Above each landing leg of a 25 kg drone, two of these tie the hub's lower plate to its upper plate, so that both resist the leg's bending. The plates are flat, parallel and 47 mm apart. In rows 23 mm either side of the leg's radial line, both have holes for M4 screws at 131 and 164 mm from the hub's axis; the leg's socket is centred at 151 mm, and a hinge bracket begins at 170 mm. The lower screws also hold the leg's mounting plate, under the lower plate; they reach 8.5 mm into the piece, the upper ones 6.5 mm. A hard landing with sideways drift is estimated to put 224 N m into the mount, in either direction; allow half of that for each piece. The hub is closed, but dew gets in. 800 are wanted a year.

Half of 224 N m is 112 N m. Over the 47 mm between the plates it becomes a shear of 2.4 kN, so the piece works as a small truss panel.

It is 43 mm long, 47 mm high and 7 mm thick. Two windows leave a post at each end and one 45 degree diagonal about 4.2 mm wide. The lower screws, 33 mm apart, bring the moment in as 3.4 kN up at one post and down at the other, and the diagonal must carry that across: 3.4 × √2 = 4.8 kN over 30 mm² gives 160 MPa, in pull or push. 7075 has ample reserve.

The thickness comes from the M4 threads in the edges, which keep 1.5 mm of metal on each side. The lower pair also takes the moment itself: 112 N m over 33 mm is 3.4 kN on one screw, not far below the 3.9 kN or so at which a stainless M4 yields, so a drop test must confirm it. These threads are 10 mm deep, the upper ones 8 mm.

Outline and windows are milled from one side with 2.5 mm inner corners; the edge threads are tapped in a jig.

CAD program (CadQuery, mm):

```python
"""Leg web. Ties both hub plates over a leg, so that they take its moment in their planes.

Drawn lying flat: x is the distance from the hub's axis, y the height above the lower plate, z the thickness.
"""

import cadquery as cq

HUB_GAP = 47
LEG_WEB = (126, 169)
LEG_WEB_T = 7
WEB_SCREW = (131, 164)
PITCH = {2.5: 0.45, 3: 0.5, 4: 0.7, 5: 0.8}


def tapped(x, y, way, d, depth):
    """A blind tapped hole along Y (way is 1 or -1), with core drill and drill point."""
    r, core = (d - PITCH[d]) / 2, depth + 2 * PITCH[d]
    points = [(0, 0), (d / 2, 0), (d / 2, depth), (r, depth), (r, core), (0, core + 0.6 * r)]
    return (
        cq.Workplane("XY", origin=(x, y, LEG_WEB_T / 2))
        .polyline([(u, way * v) for u, v in points])
        .close()
        .revolve(360, (0, 0, 0), (0, 1, 0))
    )


x0, x1 = LEG_WEB

WINDOWS = [
    [(x0 + 9, 3), (x1 - 9, 3), (x1 - 9, 8), (x0 + 9, HUB_GAP - 14)],
    [(x1 - 9, HUB_GAP - 3), (x0 + 9, HUB_GAP - 3), (x0 + 9, HUB_GAP - 8), (x1 - 9, 14)],
]

result = cq.Workplane("XY").box(x1 - x0, HUB_GAP, LEG_WEB_T, centered=False).translate((x0, 0, 0))

for window in WINDOWS:
    result = result.cut(
        cq.Workplane("XY").polyline(window).close().extrude(LEG_WEB_T).edges("|Z").fillet(2.5)
    )

for x in WEB_SCREW:
    for y, way, depth in ((0, 1, 10), (HUB_GAP, -1, 8)):
        result = result.cut(tapped(x, y, way, 4, depth))
```
